At each end of a revolving lamp carrier, two UV-C tube holders must stand off the end plate, with their leads hidden from the light. Datum: the plate's inner face and the pivot axis; "out" is toward the room.

- The holders are 30 mm across. Their bases lie 72.5 mm above the plate, centred 33 mm either side and 16 mm out. Each has an M4 thread in its centre and a 6 mm boss 9.5 mm further in.
- The plate has 4.5 mm holes 14 mm either side, 24 mm out. Screws come from its far side.
- The plate's outer edge is an arc: 46 mm out in the middle, 34 mm out at 48 mm aside. Nothing may stand out past it by more than 2 mm.

Fitting a tube presses with up to 30 N along it. Hands reach in here. We make 1,800 a year.

One bent sheet does both jobs: a shelf on top for the holders, and a front wall that hides the leads. I use 1.5 mm 5052 mirror sheet, laser-cut, bent, tumbled so that its edges don't cut hands, and polished, because it stands in the light.

The shelf is 34 mm deep and 96 mm wide, just enough for two 30 mm holders 66 mm apart. The wall slopes out to 41 mm at the foot, and the foot turns back in under the shelf. The plate's edge recedes toward the sides, so the wall narrows from 96 mm at the top to 52 mm at the foot. That keeps it inside the arc, but for 1 mm near the top corners.

The foot is too thin to tap, so it carries two M4 clinch nuts. Holes of 6.4 mm take the holders' bosses and stop them turning.

With 30 N on a tube, 25 mm from the lower bend, the 52 mm wide foot sees about 38 MPa on average.

The part in build123d (millimetres):

```python
"""Lamp shelf. Carries two lamp holders and hides their leads."""

import math
from build123d import *

CLEAR = {3: 3.4, 4: 4.5, 5: 5.5, 6: 6.6}
CLINCH_D = {4: 5.4, 5: 6.4}
HANGING = (Align.CENTER, Align.CENTER, Align.MAX)
HOLDER_BOSS = 9.5
BAY_LAMPS = [(-33, -16), (33, -16)]
SHELF_H = 72.5
SHELF_T = 1.5
SHELF_SCREWS = [(-14, -24), (14, -24)]


def sin(angle):
    return math.sin(math.radians(angle))


def tan(angle):
    return math.tan(math.radians(angle))


def both(half):
    """An outline from its right half."""
    return half + [(-p[0], *p[1:]) for p in reversed(half) if p[0]]


def outline(corners):
    """The face inside these corners, each rounded or chamfered."""
    points, bends = [Vector(*c[:2]) for c in corners], []
    for before, at, after, corner in zip(points[-1:] + points, points, points[1:] + points[:1], corners):
        radius = corner[2] if len(corner) > 2 else 0
        u, v = (before - at).normalized(), (after - at).normalized()
        half = u.get_angle(v) / 2
        if radius > 0:
            bends.append((at + u * (radius / tan(half)), at + (u + v).normalized() * (radius / sin(half) - radius), at + v * (radius / tan(half))))
        else:
            bends += [(at - u * radius,), (at - v * radius,)]
    edges = []
    for bend, following in zip(bends, bends[1:] + bends[:1]):
        if len(bend) == 3:
            edges.append(Edge.make_three_point_arc(*bend))
        if (following[0] - bend[-1]).length > 1e-6:
            edges.append(Edge.make_line(bend[-1], following[0]))
    face = Face(Wire(edges))
    return face if face.normal_at().Z > 0 else -face


def inset(corners, by):
    """The open line through these corners, moved to its left."""
    points, moved = [Vector(*c[:2]) for c in corners], []
    ways = [(b - a).normalized() for a, b in zip(points, points[1:])]
    for u, v, at, corner in zip(ways[:1] + ways, ways + ways[-1:], points, corners):
        to = at + Vector(-u.Y - v.Y, u.X + v.X) * (by / (1 + u.dot(v)))
        moved.append((to.X, to.Y, corner[2] - by * math.copysign(1, u.cross(v).Z)) if len(corner) > 2 else (to.X, to.Y))
    return moved


def wall_section(corners, wall):
    """An even wall on the left of that line."""
    return outline(corners + inset(corners, wall)[::-1])


def drill(places, d, depth=None):
    """Holes from these places along their -z, in the part that is being built; through, if no depth is given."""
    with Locations(*places):
        if depth:
            Cylinder(d / 2, depth, align=HANGING, mode=Mode.SUBTRACT)
        else:
            Hole(d / 2)


with BuildPart() as shelf:
    with BuildSketch(Plane.YZ):
        add(wall_section([(0, SHELF_H), (-34, SHELF_H, 2 * SHELF_T), (-41, 0, 2 * SHELF_T), (-17, 0)], SHELF_T))
    extrude(amount=60, both=True)
    with BuildSketch(Plane.XZ):
        add(outline(both([(26, -1), (26, 10), (48, SHELF_H - 10), (48, SHELF_H + 1)])))
    extrude(amount=60, both=True, mode=Mode.INTERSECT)
    drill([(*point, SHELF_H) for point in BAY_LAMPS], CLEAR[4], 2)
    drill([(x, y + HOLDER_BOSS, SHELF_H) for x, y in BAY_LAMPS], 6.4, 2)
    drill([(*point, SHELF_T) for point in SHELF_SCREWS], CLINCH_D[4], 2)

result = shelf.part
```
